Between a heated tub at 100 °C and a housing of ordinary plastic, one part must hold the tub, surround the tube block and stop drips. Take z from the plane 0.8 mm above the tub's rim, and x, y from its centre. The tub, of 78.6 x 54.6 mm outside and 72.6 x 48.6 mm inside, is screwed up at (±24, ±31) into headed M3 heat-set inserts, 5 mm long, which want a 4 mm hole and have heads 6 mm across and 0.8 thick; a 2 mm silicone ring on its rim wants squeezing to 1.6. The 71 x 47 mm block rises to z 32. The housing's deck, 2.2 mm thick with its top at z 21.7, has an opening of 77.4 x 53.2 mm, to be closed with sealant. Housing bosses for 2.9 mm screws end at (±48.5, ±27, 2.5). It carries 0.4 kg. Make 10,000 a year.

The part carries 100 °C metal for hours, so it is moulded in PBT-GF30 V0, which stays stiff there.

A 2.5 mm flange of 105 x 70 mm reaches out to the housing's bosses, 9 mm beyond the tub's side, so those screws sit in cooler plastic. Four 8 mm bosses hold the inserts, whose heads take the clamp load metal to metal.

A ring rises from the flange to z 25.7, 4 mm above the deck, so water on the deck does not run in. Its bore clears the block by 0.4 mm a side at the top and widens by 1 degree of draft to the tub's pocket, so the bay has no ledge to trap a spill. A rebate 0.8 mm deep under the flange sets the silicone's gap to 1.6 mm and gives it room to bulge.

Outside, a ledge 1.1 mm wide lies 0.3 mm below the deck's underside and carries the sealant.

The model, in build123d:

```python
"""Collar, built on the brief's datum. BLOCK_Z, DECK_Z, LEDGE_Z, FLANGE_Z and COLLAR_TOP count from the table, 48.8 mm below it."""

from build123d import *

DRAFT = 1
UP = (Align.CENTER, Align.CENTER, Align.MIN)
WALL = 2.2
DECK_Z = 70.5
CLEAR_D = 3.4
BLOCK_L = 71
BLOCK_W = 47
BLOCK_Z = 43
LEAD_IN = 0.5
TUB = (78.6, 54.6)
TUB_H = 5
COLUMN_X = 24
COLUMN_Y = 31
COLUMNS = [(x, y) for x in (-COLUMN_X, COLUMN_X) for y in (-COLUMN_Y, COLUMN_Y)]
GASKET_GAP = 1.6
COLLAR, COLLAR_R, COLLAR_TOP, BLOCK_PLAY = (76.8, 52.6), 1.5, 74.5, 0.4
LEDGE_W = 1.2
LEDGE_Z = DECK_Z - WALL - 0.3
INSERT_D, INSERT_L, INSERT_HEAD = 4, 5, (6, 0.8)
FLANGE, FLANGE_T, FLANGE_Z = (105, 70), 2.5, BLOCK_Z + TUB_H + INSERT_HEAD[1]
COLLAR_SCREWS = [(x, y) for x in (-48.5, 48.5) for y in (-27, 27)]  # 9 mm outside the tub, beside the housing's cool walls


def collar_bore():
    """It widens downward to the tub's pocket, so that the bay has no ledge."""
    with BuildPart() as bore:
        with BuildSketch(Plane.XY.offset(COLLAR_TOP - FLANGE_Z)):
            RectangleRounded(BLOCK_L + 2 * BLOCK_PLAY, BLOCK_W + 2 * BLOCK_PLAY, 0.8)
        extrude(amount=FLANGE_Z - COLLAR_TOP, taper=-DRAFT)
        with BuildSketch():  # a rebate holds the gasket, with room to bulge
            RectangleRounded(TUB[0] + 1, TUB[1] + 1, 5)
        extrude(amount=GASKET_GAP - INSERT_HEAD[1], taper=5)
    return bore.part


with BuildPart() as collar:
    for z, by in ((COLLAR_TOP, 0), (LEDGE_Z, LEDGE_W)):  # the ledge lies under the deck's edge and carries the sealant
        with BuildSketch(Plane.XY.offset(z - FLANGE_Z)):
            RectangleRounded(COLLAR[0] + 2 * by, COLLAR[1] + 2 * by, COLLAR_R + by)
        extrude(amount=FLANGE_Z - z, taper=-DRAFT)
    with BuildSketch():
        RectangleRounded(*FLANGE, 6)
    extrude(amount=FLANGE_T)
    fillet(collar.faces().filter_by(Plane.XY).sort_by(Axis.Z)[1].inner_wires()[0].edges(), 0.8)
    with Locations(*COLUMNS):
        Cone(INSERT_D, INSERT_D - 0.15, INSERT_L + 1, align=UP)
        Hole(INSERT_D / 2)
    add(collar_bore(), mode=Mode.SUBTRACT)
    chamfer(collar.edges().group_by(Axis.Z)[-1], LEAD_IN)
    with Locations(*COLLAR_SCREWS):
        Hole(CLEAR_D / 2)

result = collar.part
```
